- Joins two folding propeller blades to a drone's motor.
- Datum: the rotor's axis, height 0 on the motor's face.
- Motor: four M3 threads on a 26 mm circle, and an 8 mm centring stub 3.5 mm high.
- Blades: they pivot 38 mm to each side of the axis. Eye bore 10.2, eye thickness 8.4, neck 23.6 wide.
- Under each eye lies a 2 mm washer; above it a wave washer gives 90 N when squeezed to 0.6 mm.
- A bar with 5.5 mm holes ties the tops of the two pivots.
- Each blade folds 92 degrees either way from straight, and must stop there.
- Each blade pulls outward with 1,850 N at full speed, 3,950 rpm.
- Outdoors, wet. 1,800 a year.

I size the pivots first. If the bar did nothing, 1,850 N would act 6.2 mm above the plate on a 10 mm pin with an M5 thread inside: 11.5 N m on 92 mm³, or 125 MPa. That is about a quarter of what 7075-T6 bears, so I mill yoke and pins from one piece of bar, in two set-ups. There is no joint to work loose.

The pins stand 11 mm above the 4 mm plate: washer, eye and 0.6 mm for the squeezed wave washer. The bar then seats on the pins and not on the blades, and the friction stays the same.

Two ribs, 38 x 4 mm, stand 23.5 mm from the axis. A folded blade's neck lies along its rib, which stops it at 92 degrees. They end at height 12.5, under the bar. An 8 mm hole centres the yoke on the stub. The outline narrows toward the pins, and anodising protects it.

CAD program (build123d, mm):

```python
"""Hub yoke."""

import math
from build123d import *

M3_CLEAR = 3.4
STUB_D = 8
HUB_PCD = 26
YOKE_T = 4
YOKE_W = 40
PIN_D = 10
PIN_H = 11
BLADE_Y = 38
BLADE_TOE = 2
NECK_W = 23.6
RIB_W, RIB_L, RIB_H, PIN_CHAMFER = 4, 38, 8.5, 0.4
RIB_Y = BLADE_Y - NECK_W / 2 / math.cos(math.radians(BLADE_TOE)) - (RIB_L - RIB_W) / 2 * math.tan(math.radians(BLADE_TOE)) - RIB_W / 2 - 0.05
MIN = (Align.CENTER, Align.CENTER, Align.MIN)


def polar(r, angle):
    return r * math.cos(math.radians(angle)), r * math.sin(math.radians(angle))


def both_sides(half):
    """An outline from its half at positive x."""
    return [*half, *((-x, y) for x, y in reversed(half))]


def four_sides(quarter):
    return both_sides([*((x, -y) for x, y in reversed(quarter)), *quarter])


HUB_SCREWS = [polar(HUB_PCD / 2, a) for a in (45, 135, 225, 315)]


def yoke_outline():
    with BuildSketch(mode=Mode.PRIVATE) as outline:
        Polygon(*four_sides(((YOKE_W / 2, RIB_Y + 5), (8, BLADE_Y + 11))), align=None)
        fillet(outline.vertices(), 7)
    return outline.sketch


outline = yoke_outline()
with BuildPart() as yoke:
    extrude(outline, amount=YOKE_T, dir=(0, 0, 1))
    with BuildSketch(Plane.XY.offset(YOKE_T)):
        with Locations((0, RIB_Y), (0, -RIB_Y)):
            SlotOverall(RIB_L, RIB_W)  # stops of the blades
    extrude(amount=RIB_H)
    with Locations((0, BLADE_Y), (0, -BLADE_Y)):
        Cylinder(PIN_D / 2, YOKE_T + PIN_H, align=MIN)
    chamfer(yoke.edges().group_by(Axis.Z)[-1], PIN_CHAMFER)
    with Locations((0, BLADE_Y), (0, -BLADE_Y)):
        Cylinder(2.5, YOKE_T + PIN_H, align=MIN, mode=Mode.SUBTRACT)  # M5
    with Locations(*HUB_SCREWS):
        Cylinder(M3_CLEAR / 2, YOKE_T, align=MIN, mode=Mode.SUBTRACT)
    Cylinder(STUB_D / 2, YOKE_T, align=MIN, mode=Mode.SUBTRACT)

result = yoke.part
```
